Two 6006 bearings (30 × 55 × 13 mm) carry a turning camera head on a fixed 30 mm spindle, and their outer rings are pressed into one bore, 3 mm apart. This part keeps the inner rings equally far apart while an M25 locknut clamps the stack, with an assumed 10 kN, against the spindle's shoulder. The inner rings are about 38 mm across at their faces; 40 spacers a year.

The spacer only carries thrust, but its length sets how the bearings run. It is 3 mm long, the same as the outer rings' spacing; a shorter one would load the balls when the nut is tightened.

The bore is 30.2 mm, so it slides over the spindle without sharing the bearings' fit. The outside is 37 mm, just within the inner rings' faces, so it can't rub on seals or outer rings. The inner rings' bores have 1 mm corners, so the rings touch the spacer only from 32 mm out to its chamfer at 36.4 mm. That leaves about 240 mm² of face, and 10 kN gives 42 MPa.

I turn and part it from 303 stainless bar, which cuts cleanly and doesn't rust beside the bearings. It is then faced to length, because the two faces must be parallel. Chamfers of 0.3 mm keep burrs off the rings.

The model, in FreeCAD:

```python
"""Pan spacer."""

import FreeCAD as App
import Part
from FreeCAD import Vector

PAN_BEARINGS = (497, 513)
BEARINGS = {608: (8, 22, 7), 6004: (20, 42, 12), 6006: (30, 55, 13), 6204: (20, 47, 14)}


def turn(*corners):
    """Revolves (diameter, z) corners about z; a third size chamfers that corner."""
    spots, outline = [Vector(c[0] / 2, 0, c[1]) for c in corners], []
    for k, corner in enumerate(corners):
        beside = (spots[k - 1], spots[(k + 1) % len(spots)])
        outline += [spots[k] + (other - spots[k]).normalize() * corner[2] for other in beside] if len(corner) > 2 else [spots[k]]
    section = Part.Face(Part.makePolygon(outline + [outline[0]]))
    return section.revolve(Vector(0, 0, 0), Vector(0, 0, 1), 360)


def make_spacer(bore, outside, length):
    return turn((bore + 0.2, 0, 0.3), (outside, 0, 0.3), (outside, length, 0.3), (bore + 0.2, length, 0.3))


result = make_spacer(30, 37, PAN_BEARINGS[1] - PAN_BEARINGS[0] - BEARINGS[6006][2])
Part.show(result)
```
